Under the screw cap of a drone's spray tank, a seal must stop liquid slopping out in flight. The filler neck's mouth is a flat ring, 104 mm inside and about 109 mm outside. When the cap is home, its sealing face stands 2 mm above that ring, inside a recess 110.8 mm across. A gloved hand closes the cap, with about 2 N m, many times a day, and the seal must stay in the cap when it comes off. Pesticides and wash water wet it; 6,000 a year.

Two newton metres on a ring this wide will not compress solid rubber evenly, so I choose closed-cell foam. At 3 mm thick it is squeezed by a third to fill the 2 mm gap, which also takes up some warp in the cap and neck. The outside is 111.8 mm, 1 mm more than the recess, so the ring is held by its own spring and stays in the cap without glue. The inside is 102 mm, 1 mm inside the neck's bore all round; the whole sealing land is covered even if the cap sits off centre. It is a plain flat washer with no features, so a steel-rule die cuts it from sheet.

CAD program (CadQuery, mm):

```python
"""Cap gasket. Closed-cell foam, which a hand can squeeze by a third."""

import cadquery as cq

NECK_D = 114
NECK_WALL = 3
NECK_DEPTH = 2
CAP_PLAY = 0.4
GASKET_T = 3
GRIP, LAP = 1, 2
CAP_SEAL = (
    NECK_D - 2 * (NECK_DEPTH - CAP_PLAY) + GRIP,
    NECK_D - 2 * (NECK_DEPTH + NECK_WALL) - LAP,
)


def washer(outside, bore, thick):
    return cq.Workplane("XY").circle(outside / 2).circle(bore / 2).extrude(thick)


result = washer(*CAP_SEAL, GASKET_T)
```
